The nose of a small quadcopter holds the pilot's camera and, above it, an optional action camera. Origin on the bottom plate midway between two posts; y rearward, z up, mm.

- Posts: 3.5 across, 25.5 high, at (±10, 0). The deck on top of them must seat on the posts; it reaches forward to y -3.2.
- Pilot's camera: 20 wide, 19.5 high. From its pivot it reaches 6 back and 12.2 forward to the lens. Each side has M2 threads at the pivot and 5.5 below. Tilt 15° to 30° up, set by hand and held in vibration.
- Action camera: 160 g, pressing with 10 N. Its two 3 mm fingers are 6.2 apart between centres, take an M5 bolt and need 7.8 of radius to swing.
- A capacitor 8 across lies on the centre line from y -9.3 to 6.7, z 1 to 9.
- No elastic plastic.
- 1,000 a year.

The shape has a hood, undercuts and cross slots, so at this volume it is printed in PA12 powder, without supports or a mould.

Two cheeks stand 20.3 mm apart round the camera. The upper M2 screws are the pivot. The lower pair runs in curved slots whose ends stop the tilt at 10° and 35°, and the screw heads squeeze the cheeks to hold it. The bay is open at the rear for the capacitor. A hood with 2.4 mm walls guards the lens.

Nylon won't stretch over the posts, so each lug is a slit collar with a 3.4 mm bore that grips 4.5 mm at top and bottom. The lugs end 0.5 mm below the deck. Small pips fill that gap and crush if the print is tall.

Three prongs on the roof leave two 3.2 mm gaps for the fingers. An 8.1 mm hexagon pocket holds the M5 nut.

The model, in CadQuery:

```python
"""Camera housing."""

import math
import cadquery as cq

PLATE_T = 1.5
ARM_T = 4
DECK_GAP = 20
ARM_Z = 5                                   # the bottom plate's top, above the ground
MIDDLE_Z = ARM_Z + ARM_T
DECK_Z = MIDDLE_Z + PLATE_T
TOP_Z = DECK_Z + DECK_GAP
M2_PRINTED = 2.4
FRONT_POST = (10, -30)
EDGE = 0.3
LONG_POST = TOP_Z - ARM_Z
LUG_D, LUG_HOLE, COLLAR_BORE, LUG_GRIP, LUG_SLIT = 6.2, 3.8, 3.4, 4.5, 0.8
PIP_H, PIP_D, PIP_TIP, PIP_R = 0.5, 0.9, 0.6, 2.4
LOCK_R = 5.5
TILT_RANGE = (10, 35)
PIVOT = (-18, 12.5)
HOUSING_W, BAY_W, PANEL_DEPTH, ROOF_Z = 25.2, 20.3, 0.9, 27
HOOD_AT, HOOD_LEAN, HOOD_H, HOOD_WALL, HOOD_DEPTH = (-28.6, 20), 38, 35, 2.4, 13
CHEEK = [(-34, 0, 0), (0, 0, 0), (0, LONG_POST - PIP_H, 0), (-3.7, LONG_POST - PIP_H, 0), (-3.7, ROOF_Z, 0), (-16.5, ROOF_Z, 3), (-34, 3.7, 0)]
BAY = [(-28, -1), (4, -1), (4, ROOF_Z), (-3.7, ROOF_Z), (-3.7, 24.5), (-19, 24.5), (-28, 13)]
BAY_R = 2                                   # the bay's front corners leave a wall between the chin and each cheek
PANEL = [(-29, 2.2, 1), (-8, 2.2, 1.5), (-5.5, 6, 1), (-5.5, 20.5, 1), (-16.5, 20.5, 2)]       # sunk into each cheek
CHEEK_WINDOWS = [[(-9.5, 12.7, 1.5), (-5.5, 7, 1), (5, 7, 0), (5, 18.5, 0), (-5.5, 18.5, 1)], [(-27, 3, 0.6), (-23.8, 3, 0.6), (-23.4, 8.6, 0.6)]]
PRONG_AT, PRONG_R, PRONG_GAP, PRONG_T, PRONG_W, PRONG_HOLE, FINGER_R = (-10, 36), 6.3, 3.2, 3, 18.6, 5.4, 7.8        # action-camera mount, M5
PRONG_NUT, PRONG_NUT_DEPTH = 8.1, 3         # holds its M5 nut


def rounded(plane, corners):
    """A flat outline through corners (x, y, radius)."""
    points, turns = [cq.Vector(x, y) for x, y, _ in corners], []
    for k, (p, (_, _, r)) in enumerate(zip(points, corners)):
        a, b = (points[k - 1] - p).normalized(), (points[(k + 1) % len(points)] - p).normalized()
        half = a.getAngle(b) / 2
        run = r / math.tan(half)
        turns.append((p + a * run, p + (a + b).normalized() * (r / math.sin(half) - r), p + b * run, r))
    outline = cq.Workplane(plane).moveTo(turns[-1][2].x, turns[-1][2].y)
    for start, middle, end, r in turns:
        outline = outline.lineTo(start.x, start.y)
        if r:
            outline = outline.threePointArc(middle, end)
    return outline.close()


def whole(half):
    """A symmetric outline from its half on +x."""
    return half + [(-x, y, r) for x, y, r in reversed(half)]


def pair(x, y):
    return [(x, y), (-x, y)]


def lug_bore(height, slit):
    """A bore that grips a standoff at both its ends, with lead-ins and a slit toward that angle."""
    r, wide = COLLAR_BORE / 2, LUG_HOLE / 2
    relief = [(r, LUG_GRIP), (wide, LUG_GRIP + EDGE), (wide, height - LUG_GRIP - EDGE), (r, height - LUG_GRIP)] if height > 3 * LUG_GRIP else []
    profile = [(0, 0), (wide, 0), (r, EDGE), *relief, (r, height - EDGE), (wide, height), (0, height)]
    bore = cq.Workplane("XZ").polyline(profile).close().revolve(360, (0, 0, 0), (0, 1, 0))
    cutter = (
        cq.Workplane("XY")
        .box(LUG_D / 2 + 0.1, LUG_SLIT, height, centered=(False, True, False))
        .rotate((0, 0, 0), (0, 0, 1), slit)
    )
    return bore.union(cutter)


def pips(height, slit):
    """Three crush pips on a lug, clear of its slit."""
    pip = cq.Solid.makeCone(PIP_D / 2, PIP_TIP / 2, PIP_H)
    return (
        cq.Workplane("XY", origin=(0, 0, height))
        .polarArray(PIP_R, slit + 60, 360, 3)
        .eachpoint(lambda loc: pip.moved(loc))
    )


def around(center, radius, angle):
    a = math.radians(angle)
    return (center[0] + radius * math.cos(a), center[1] + radius * math.sin(a))


lean = math.radians(HOOD_LEAN)
mouth = cq.Plane(origin=(0, *HOOD_AT), xDir=(1, 0, 0), normal=(0, -math.cos(lean), math.sin(lean)))
sleeves, (py, pz), lug_top = pair(FRONT_POST[0], 0), PRONG_AT, LONG_POST - PIP_H

hood = (
    cq.Workplane(mouth)
    .slot2D(HOOD_H, HOUSING_W - 0.4, 90)
    .extrude(-HOOD_DEPTH)
    .faces(cq.selectors.NearestToPointSelector((0, *HOOD_AT)))
    .edges()
    .fillet(1)
    .intersect(cq.Workplane("XY").box(200, 200, 100, centered=(True, True, False)))
)

prongs = rounded("YZ", [
    (py - PRONG_R - 2, ROOF_Z - 1, 0),
    (py + PRONG_R, ROOF_Z - 1, 0),
    (py + PRONG_R, pz + PRONG_R, PRONG_R - 0.1),
    (py - PRONG_R + 0.6, pz + PRONG_R, PRONG_R - 0.1),
]).extrude(PRONG_W / 2, both=True)

bay = (
    cq.Workplane("YZ")
    .polyline(BAY)
    .close()
    .extrude(BAY_W / 2, both=True)
    .edges("|Z and <Y")
    .fillet(BAY_R)
)

plan = rounded("XY", whole([(HOUSING_W / 2, CHEEK[0][0] + 0.5, HOUSING_W / 2 - 0.2), (HOUSING_W / 2, 4, 0)])).extrude(2 * ROOF_Z)
front = rounded("XZ", whole([(HOUSING_W / 2, -1, 0), (HOUSING_W / 2, ROOF_Z, 4)])).extrude(40, both=True)
hood_bore = (
    cq.Workplane(mouth)
    .workplane(offset=1)
    .slot2D(HOOD_H - 2 * HOOD_WALL, HOUSING_W - 0.4 - 2 * HOOD_WALL, 90)
    .extrude(-HOOD_DEPTH - 1)
)

housing = (
    rounded("YZ", CHEEK)
    .extrude(HOUSING_W / 2, both=True)
    .intersect(plan)
    .intersect(front)
    .union(hood)
    .union(prongs)
    .cut(bay)
    .cut(hood_bore)
    .union(cq.Workplane("XY").pushPoints(sleeves).circle(LUG_D / 2).extrude(lug_top))
)

panel = rounded("YZ", PANEL).extrude(PANEL_DEPTH, both=True)
# room for the camera's fingers
fingers = cq.Workplane("YZ").moveTo(*PRONG_AT).circle(FINGER_R).extrude(PRONG_GAP / 2, both=True)
for side in (1, -1):
    housing = housing.cut(panel.translate((side * HOUSING_W / 2, 0, 0)))
    housing = housing.cut(fingers.translate((side * (PRONG_T + PRONG_GAP) / 2, 0, 0)))

for window in CHEEK_WINDOWS:
    housing = housing.cut(rounded("YZ", window).extrude(HOUSING_W, both=True))

holes = (
    cq.Workplane("YZ")
    .moveTo(*PRONG_AT)
    .circle(PRONG_HOLE / 2)
    .moveTo(*PIVOT)
    .circle(M2_PRINTED / 2)
    .extrude(HOUSING_W, both=True)
)
low, high = 272 - TILT_RANGE[1], 268 - TILT_RANGE[0]
inner, outer = LOCK_R - M2_PRINTED / 2, LOCK_R + M2_PRINTED / 2
lock_slot = (                               # its ends stop the tilt
    cq.Workplane("YZ")
    .moveTo(*around(PIVOT, outer, low))
    .threePointArc(around(PIVOT, outer, (low + high) / 2), around(PIVOT, outer, high))
    .tangentArcPoint(around(PIVOT, inner, high), relative=False)
    .threePointArc(around(PIVOT, inner, (low + high) / 2), around(PIVOT, inner, low))
    .tangentArcPoint(around(PIVOT, outer, low), relative=False)
    .close()
    .extrude(HOUSING_W, both=True)
)
nut_corner = PRONG_NUT / 2 / math.cos(math.radians(30))
nut = (
    cq.Workplane("YZ", origin=(-PRONG_W / 2, 0, 0))
    .polyline([around(PRONG_AT, nut_corner, angle) for angle in range(30, 390, 60)])
    .close()
    .extrude(PRONG_NUT_DEPTH)
)
housing = housing.cut(holes).cut(lock_slot).cut(nut)

for (x, y), slit in zip(sleeves, (-110, -70)):
    housing = housing.cut(lug_bore(lug_top, slit).translate((x, y, 0)))
    housing = housing.union(pips(lug_top, slit).translate((x, y, 0)))

result = housing
```
